- Three jobs in a small air cylinder: guide the piston rod, close the groove of the rod's seal, and stop the piston at the top of its stroke.
- Rod: 3.5 mm h7, ground steel, 9.45 mm stroke at up to 375 mm/s, greased.
- Seat, measured from the bush's lower face: an 8 mm H7 hole in aluminium from 0.2 mm up, with an 8.5 mm coned mouth. A groove, 8.4 mm across, runs from 1.2 to 2.0 mm. The O-ring's groove begins at 3.2 mm.
- The piston's hub strikes the lower face at up to 375 mm/s, on a flat 5.5 mm across, and then presses on it with up to 63 N. About 7 g lands with it, the jaws reckoned in at the rod's speed, but no fingers.
- It is pushed in from below by hand press, up a 10 mm bore, and must stay put without glue.
- 5 to 60 °C; 20,000 a year.

Acetal runs well on a ground rod and softens the piston's landing. The steady 63 N on about 14 mm² is only 5 MPa. The blow is harder: 7 g at 375 mm/s brings 0.5 N mm, and the bush's stiffness under the hub is about 12,000 N/mm, so the force peaks near 63 + √(63² + 2 × 12,000 × 0.5) = 190 N, or 14 MPa. Fingers that double the moving mass make it about 17 MPa. Acetal yields at about 65 MPa, and at about 40 MPa when it is 60 °C warm, so it bears the blow.

The bore must run true to the outside, so both are made in one chucking, turned and reamed from bar. The outside is 8.06 mm, a light press that centres the bush. Pressing closes the bore by up to about 0.06 mm, so I ream it to 3.6 mm and the rod still runs free.

A press fit in plastic relaxes with time, so it is not trusted to hold. A bead, 8.3 mm across at mid-length, snaps into the groove and does that.

The length is 3.2 mm, from the stop face to the seal's groove. Both ends have the same 0.3 mm chamfer and the bead is central, so the bush cannot be fitted the wrong way round.

The part in OpenSCAD (millimetres):

```openscad
// Rod bush. Alike at both ends, so that it goes in either way round.

$fn = 96;

BUSH_D = 8;
BUSH_L = 3.2;
BUSH_LEAD = 0.3;
BUSH_BORE_D = 3.6;
BUSH_GRIP = 0.06;
BEAD_D = 8.3;
BEAD_W = 0.6;

// Half the section of a round piece or hole, from [diameter, height] pairs.
module half_section(points) {
    polygon([for (p = points) [p[0] / 2, p[1]]]);
}

d = BUSH_D + BUSH_GRIP;
middle = BUSH_L / 2;

rotate_extrude()
    half_section([
        [BUSH_BORE_D, 0],
        [d - 2 * BUSH_LEAD, 0],
        [d, BUSH_LEAD],
        [d, middle - BEAD_W / 2],
        [BEAD_D, middle],
        [d, middle + BEAD_W / 2],
        [d, BUSH_L - BUSH_LEAD],
        [d - 2 * BUSH_LEAD, BUSH_L],
        [BUSH_BORE_D, BUSH_L],
    ]);
```
